Design the plate that carries the cylinder of a four-column bench press. Positions are from the ram's axis.

Columns stand 205 mm to either side and 120 mm to front and rear. Each has a 40 mm shoulder under the plate and a 31.96 mm spigot, 23 mm long, above it, then an M30 thread. The cylinder's flange lies on top. Its round nose, 51.96 mm across, reaches 15 mm down, and its four 15.5 mm holes lie at 33.5 mm sideways and 64 mm to front and rear. It pulls up with at most 35 kN.

A 9.3 mm rod, 104 mm to the left, slides up and down through the plate and keeps the punch from turning. Its sintered bush is 15.9 mm across and equally long.

The plate also carries a valve manifold (four M4 screws on 70 x 22 mm, centred 163 mm left), a controller bracket (two M5, 30 mm apart, centred 156.5 mm right and 36 mm back) and, on its left edge, the air set (two M6, 44 mm apart, centred 15 mm forward). Yearly number: 300.

Ram, guide rod and columns must stand parallel, so all their bores are made in one set-up, in a milled S355 plate ground on both faces. It measures 470 x 300 mm, which leaves 10 mm outside the column shoulders.

Thickness follows from bending. At 30 mm, the section across the 52 mm bore sees 35,000 x 410 / 4 / (248 x 30² / 6) = 96 N/mm2, and as a simple beam the plate bends about 0.35 mm. At 20 mm it would bend 1.2 mm.

The 52 mm bore centres the cylinder by its nose. Four M14 threads go right through and share the pull, 8.75 kN each. The rod's bush is pressed in from above onto a ledge, left by a 12 mm hole below it. The rod clears that hole by 1.3 mm a side.

Manifold and bracket get blind threads in the upper face, and the air set gets two in the left edge. The plate is painted, with seats and threads masked.

CAD program (CadQuery, mm):

```python
"""Top plate."""

import cadquery as cq

# major diameter, pitch, tap drill
M4 = (4, 0.7, 3.3)
M5 = (5, 0.8, 4.2)
M6 = (6, 1, 5)
M14 = (14, 2, 12)
RUN_OUT = 3
FINE_EDGE = 0.5
EDGE = 1
PLATE_L, PLATE_W, PLATE_CORNER, PLATE_EDGE = 470, 300, 7, 1
BASE_T, DAYLIGHT, TOP_T = 35, 405, 30
TOP_UNDER = BASE_T + DAYLIGHT
COLUMN_INSET = 30
COLUMNS = [(sx * (PLATE_L / 2 - COLUMN_INSET), sy * (PLATE_W / 2 - COLUMN_INSET)) for sy in (-1, 1) for sx in (-1, 1)]
COLUMN_SEAT_D = 32
FLANGE_SCREWS = [(x, y) for y in (-64, 64) for x in (-33.5, 33.5)]
BUSH_D = 52
GUIDE_X = -104
GUIDE_BUSH_D = 15.875
GUIDE_BUSH_L = 15.875
GUIDE_HOLE_D = 12
MANIFOLD_X = -163
MANIFOLD_SCREWS = [(x, y) for y in (-11, 11) for x in (-35, 35)]
REGULATOR_Y, LUBRICATOR_Y = 22, -52
JOINER_Y = (REGULATOR_Y + LUBRICATOR_Y) / 2
HANGER_SCREW_PITCH = 44
HANGER_Z = 455
CASE_DEEP = 43
CONTROL_X = 156.5
CONTROL_Y = -35
STAND_FOOT_HOLES = [(x, 28) for x in (-15, 15)]
CASE_BACK_Y = CONTROL_Y + CASE_DEEP
MANIFOLD_TAPS = [(MANIFOLD_X + x, y) for x, y in MANIFOLD_SCREWS]
STAND_TAPS = [(CONTROL_X + x, CASE_BACK_Y + y) for x, y in STAND_FOOT_HOLES]
DECK_TAPS = [(M4, 10, MANIFOLD_TAPS), (M5, 12, STAND_TAPS)]  # thread, depth, places
HANGER_TAPS = [(-PLATE_L / 2, JOINER_Y + side * HANGER_SCREW_PITCH / 2, HANGER_Z - TOP_UNDER) for side in (-1, 1)]
HANGER_TAPPED = 14


def tap(thread, depth, run_out=RUN_OUT):
    """A blind tapped hole, drilled run_out pitches deeper than its thread.

    It runs down from the origin and ends in the point of a 118 degree drill.
    """
    d, pitch, core = thread
    drilled = depth + run_out * pitch
    return (
        cq.Workplane("XZ")
        .polyline([
            (0, 0),
            (d / 2, 0),
            (d / 2, -depth),
            (core / 2, -depth),
            (core / 2, -drilled),
            (0, -drilled - 0.3 * core),
        ])
        .close()
        .revolve(360, (0, 0), (0, 1))
    )


plate = (
    cq.Workplane("XY")
    .box(PLATE_L, PLATE_W, TOP_T, centered=(True, True, False))
    .edges("|Z").fillet(PLATE_CORNER)
    .faces("|Z").edges().chamfer(PLATE_EDGE)
)

# locates the cylinder by its nose
plate = (
    plate.faces(">Z").workplane(origin=(0, 0, TOP_T))
    .cskHole(BUSH_D, BUSH_D + 2 * EDGE, 90)
)

plate = (
    plate.faces("<Z").workplane(origin=(0, 0, 0))
    .pushPoints(COLUMNS)
    .cskHole(COLUMN_SEAT_D, COLUMN_SEAT_D + 2 * FINE_EDGE, 90)
)

plate = (
    plate.faces(">Z").workplane(origin=(0, 0, TOP_T))
    .pushPoints(FLANGE_SCREWS)
    .hole(M14[0])
)

plate = (
    plate.faces(">Z").workplane(origin=(GUIDE_X, 0, TOP_T))
    .hole(GUIDE_HOLE_D)
    .faces(">Z").workplane(origin=(GUIDE_X, 0, TOP_T))
    .cskHole(GUIDE_BUSH_D, GUIDE_BUSH_D + 2 * FINE_EDGE, 90, depth=GUIDE_BUSH_L)
)

for thread, depth, places in DECK_TAPS:
    for x, y in places:
        plate = plate.cut(tap(thread, depth).translate((x, y, TOP_T)))

for at in HANGER_TAPS:
    plate = plate.cut(tap(M6, HANGER_TAPPED).rotate((0, 0, 0), (0, 1, 0), -90).translate(at))

result = plate
```
